Two AAA cells lie side by side in a hand-held laboratory instrument. At their rear ends, each needs a terminal that connects it to the control board. One design must serve both: a plus pole 3.7 mm across, and a minus pole that may sit recessed in the cell's rim.

Take the point where a cell's axis meets the plane of its pole as datum. A plastic wall stands 1.5 mm behind that plane. It is 1.6 mm thick and ends 3.2 mm above the axis. The board is beyond it, 1.2 mm thick, with a 1.3 mm solder hole about 6 mm behind and 6 mm above the datum. The hole's axis rises 23° toward the rear.

At the plus pole, a rib starts 2.4 mm to one side of the axis and stands 0.6 mm ahead of the pole plane. A reversed cell stops on it and must not touch the terminal.

Springs at the cells' far ends push each one back with 1.7 N. Current is about 0.2 A. Users change cells by hand, at 10 to 35 °C. We need 40,000 a year.

The terminal has to touch a recessed pole, stand up to the cell's push and reach over a wall to the board. A bent strip does all three. I blank it from 0.3 mm phosphor bronze, form it on a multi-slide and nickel plate it. At 40,000 a year that suits the tooling.

The strip is bent to a V with its nose on the pole plane. Its two 3.5 mm legs lean back 20°, so the nose can enter a recessed minus pole where a flat plate would rest on the rim. The nose also stays 0.6 mm behind the front of the rib, out of a reversed cell's reach.

The spring is at the cell's other end, so this piece needs no travel. Its lower end rests against the wall, which shares the 1.7 N with the soldered joint.

The V is 4 mm wide, which leaves 0.4 mm to the rib. Above the wall the strip bends toward the board, square to it, and narrows to a 1 mm tail for the 1.3 mm hole. Bends have a 0.6 mm inner radius, twice the strip's thickness, to avoid cracks.

CAD program (CadQuery, mm):

```python
"""Cell contact."""

import math

import cadquery as cq

BAY_LEAN = 27
REAR_LEAN = 4
STRIP, BEND_R = 0.3, 0.6
TAG_W = 4
TAG_LEG = 3.5
TAG_LEAN = 20
TAIL_W = 1
TAIL_L = 6.2
TAIL_RISE = BAY_LEAN - REAR_LEAN


def polar(origin, r, angle):
    """Point at a distance and angle from origin, in the XZ plane."""
    a = math.radians(angle)
    return (origin[0] + r * math.cos(a), origin[1] + r * math.sin(a))


TAG_NOSE = (STRIP + BEND_R, 0)  # the middle of its bend
TAG_FOOT = polar(TAG_NOSE, TAG_LEG, TAG_LEAN - 90)
TAG_TOP = polar(TAG_NOSE, TAG_LEG, 90 - TAG_LEAN)  # the middle of the tail's bend
TAIL_END = polar(TAG_TOP, TAIL_L, TAIL_RISE)

# directions from the bend centres out to the strip
LOWER = 180 + TAG_LEAN
UPPER = 180 - TAG_LEAN
TAIL = 90 + TAIL_RISE
INNER, OUTER = BEND_R, BEND_R + STRIP

part = (
    cq.Workplane("XZ")
    .moveTo(*polar(TAG_FOOT, INNER, LOWER))
    .lineTo(*polar(TAG_NOSE, INNER, LOWER))
    .threePointArc(polar(TAG_NOSE, INNER, 180), polar(TAG_NOSE, INNER, UPPER))
    .lineTo(*polar(TAG_TOP, INNER, UPPER))
    .threePointArc(polar(TAG_TOP, INNER, (UPPER + TAIL) / 2), polar(TAG_TOP, INNER, TAIL))
    .lineTo(*polar(TAIL_END, INNER, TAIL))
    .lineTo(*polar(TAIL_END, OUTER, TAIL))
    .lineTo(*polar(TAG_TOP, OUTER, TAIL))
    .threePointArc(polar(TAG_TOP, OUTER, (UPPER + TAIL) / 2), polar(TAG_TOP, OUTER, UPPER))
    .lineTo(*polar(TAG_NOSE, OUTER, UPPER))
    .threePointArc(polar(TAG_NOSE, OUTER, 180), polar(TAG_NOSE, OUTER, LOWER))
    .lineTo(*polar(TAG_FOOT, OUTER, LOWER))
    .close()
    .extrude(TAG_W / 2, both=True)
)

# narrows to a solder tail
rise = math.radians(TAIL_RISE)
tail_plane = cq.Plane(
    origin=(TAG_TOP[0], 0, TAG_TOP[1]),
    xDir=(math.cos(rise), 0, math.sin(rise)),
    normal=(-math.sin(rise), 0, math.cos(rise)),
)
sides = (
    cq.Workplane(tail_plane)
    .workplane(offset=BEND_R)
    .pushPoints([(1.5, -(TAIL_W + TAG_W) / 2), (1.5, (TAIL_W + TAG_W) / 2)])
    .box(TAIL_L, TAG_W, 1, centered=(False, True, True))
)

result = part.cut(sides)
```
